Each tool disc of a turret press is locked in position by a pin that an air cylinder pushes into the disc's rim; 80 pins are needed a year. Take the rim as datum. The disc has hardened bushes there, with a 20 mm bore, 20 mm long, and a 2 mm entry radius. The pin slides in a bronze guide of 30 mm bore, 60 mm long, whose front end lies 6 mm from the rim. The cylinder's rod has an M12 x 1.25 thread, 24 mm long, and its shoulder stands 71 mm from the rim when the pin is in. The stroke is 25 mm and the thrust 750 N. The disc may stop 1 mm off its place and must end with almost no play. Nibbling loads the pin sideways with an estimated 2.4 kN.

Two jobs meet at the front: drawing the disc into line, and then holding it. A taper alone would hold only by the air's thrust: at 1.5 mm in 8 mm, 2.4 kN sideways pushes it back with up to 450 N of the 750 N, and if the pressure fell by half it could give. So behind the taper there is a cylindrical land, which needs no thrust to hold.

The taper runs from 17 to 20 mm over 8 mm, which catches a disc up to 1.5 mm off. The land is 19.98 mm and lies about 8 mm deep in the bush's straight bore. The side load can't push it out.

The body is 29.97 mm, so it has 0.03 mm of play in its guide. Drawn back by 25 mm, the tip clears the rim by 7 mm and 38 mm of the body stays guided. At the relief behind the land, 18.8 mm in diameter, 2.4 kN acting 9 mm away gives about 33 MPa.

I turn it from 16MnCr5, case-harden it beyond its M12 x 1.25 thread so that the thread stays tough, and grind both diameters.

CAD program (CadQuery, mm):

```python
"""Shot pin, drawn pushed in: z = 0 is the cylinder's front face, the disc's rim lies at z = 126, and the nose points to +z."""

import math
import cadquery as cq

CLOSE = 0.03
DRILL_ANGLE = 118
PIN_GAP = 6
PIN_STROKE = 25
PIN_GUIDE_L = 120
PIN_D = 30
RIM_BUSH = (20, 30, 20)
AIR_40_NOSE = 30


def relief(d, z, way, r=0.6):
    """The run-out of a ground diameter d at a shoulder z; the diameter lies toward way."""
    floor, end = d - 2 * r - 0.02, z + (2 * r + 0.8) * way
    return (
        cq.Workplane("XZ")
        .moveTo((d + 1) / 2, z)
        .lineTo(floor / 2 + r, z)
        .tangentArcPoint((-r, r * way))
        .lineTo(floor / 2, end - r * way)
        .tangentArcPoint((r, r * way))
        .lineTo((d + 1) / 2, end)
        .close()
        .revolve(360, (0, 0, 0), (0, 1, 0))
    )


def drill_point(d):
    """The height of the cone that a twist drill leaves."""
    return d / 2 / math.tan(math.radians(DRILL_ANGLE / 2))


tail, rim, body, land = AIR_40_NOSE + PIN_STROKE, PIN_GUIDE_L + PIN_GAP, PIN_D - CLOSE, RIM_BUSH[0] - 0.02

result = (
    cq.Workplane("XZ")
    .polyline([
        (0, tail + 30 + drill_point(12)),
        (6, tail + 30),
        (6, tail),
        (body / 2 - 1, tail),
        (body / 2, tail + 1),
        (body / 2, rim - 4),
        (body / 2 - 1, rim - 3),
        (land / 2, rim - 3),
        (land / 2, rim + 10),
        ((land - 3) / 2, rim + 18),
        (0, rim + 18),
    ])
    .close()
    .revolve(360, (0, 0, 0), (0, 1, 0))
    .cut(relief(land, rim - 3, 1))
)
```
